An operator with gloved, sometimes solvent-wet hands turns a hub through 135° many times a day by this handle, one on each side of the instrument. The hub is aluminium, with an M6 thread square to its conical side and 9 mm deep below a flat seat 10.5 mm across. Normal effort is under 10 N, but the handle and its root must stand 100 N across its outer end. Eighty are needed a year.

Two or three fingers need about 40 mm of handle, so the lever is a plain bar 43 mm long and 10 mm thick, with a 1 mm chamfer at its end. 100 N at the tip gives 4.3 N m, which is only 44 MPa in the bar.

The root is the weak place. The stud's relief is 4.6 mm thick, and alone it would see about 450 MPa, beyond what this steel bears. So the full 10 mm shoulder sits flat on the hub and takes the bending. For that the stud must be tightened to about 3 N m, or 2.5 kN, so that the shoulder only begins to lift at 90 to 100 N; thread lock keeps it there, and the joint is to be tested.

The stud is 8 mm long and ends short of the hole's bottom. The 2 mm relief lets the shoulder close fully on its seat.

Stainless 303 turns easily from bar, needs no coating that hands would wear off, and resists the solvents.

The part in CadQuery (millimetres):

```python
"""Lever."""

import cadquery as cq

PITCH = {2: 0.4, 2.5: 0.45, 3: 0.5, 4: 0.7, 5: 0.8, 6: 1.0, 8: 1.25}
RELIEF = 2  # of a thread at a shoulder
LEVER_D = 10
LEVER_L = 43
LEVER_STUD = 8


def turned(profile):
    """A solid revolved about Z, from (radius, z) corners."""
    return cq.Workplane("XZ").polyline(profile).close().revolve(360, (0, 0), (0, 1))


def stud_profile(d, length):
    """A threaded end under z = 0, with its chamfer and its relief."""
    root = round(d / 2 - 0.7 * PITCH[d], 1)
    return [(0, -length), (root, -length), (d / 2, d / 2 - root - length), (d / 2, -RELIEF), (root, -RELIEF), (root, 0)]


LEVER_PROFILE = [*stud_profile(6, LEVER_STUD), (LEVER_D / 2, 0), (LEVER_D / 2, LEVER_L - 1), (LEVER_D / 2 - 1, LEVER_L), (0, LEVER_L)]

# screwed onto its shoulder with thread lock
result = turned(LEVER_PROFILE)
```
